- Upper half of a knee that throws a switch's contacts open and shut. Two work side by side.
- Pivot: a fixed journal, 5.92 in diameter and 2.4 long between a plate and a collar. The link swings 29° on it.
- Knee: centred 35 from the pivot. The pin's end is 5.03 in diameter and must turn with the link.
- Sideways room: 2.5, between a fixed plate and the lower link.
- Load: about 620 N of compression as the mechanism snaps, with a blow at each end of the swing.
- Life: at least 1,000 operations, greased, with no slack that would shift the snap point.
- 3,000 a year.

The load is small for steel, but wear at the pivot would shift the point where the switch snaps. So I choose C45, laser cut, then hardened, with honed bores.

The link is a plain bar with round ends: 35 mm between centres, 10 mm wide and 2 mm thick. On the 2.4 mm journal that leaves 0.4 mm of side play, so it can't bind. The pivot bore is 6 mm, for 0.08 mm of running clearance, and has 2 mm of steel round it. Pressure on the journal is 620/(2 x 5.92) = 52 MPa.

The knee bore is 5 mm. The pin is 0.03 mm larger and is pressed in, so it turns with the link and keeps both links of the pair in step. Both faces are flat and alike, so the link fits either side.

The part in CadQuery (millimetres):

```python
"""Upper link."""

import cadquery as cq

LINK_T = 2
LINK_W = 10
LINK_PIN_D = 5
RIVET_D = 6
UPPER_L = 35


def toggle_link(length):
    return (
        cq.Workplane("XZ")
        .center(length / 2, 0)
        .slot2D(length + LINK_W, LINK_W)
        .moveTo(-length / 2, 0)
        .circle(RIVET_D / 2)
        .moveTo(length / 2, 0)
        .circle(LINK_PIN_D / 2)
        .extrude(LINK_T / 2, both=True)
    )


result = toggle_link(UPPER_L)
```
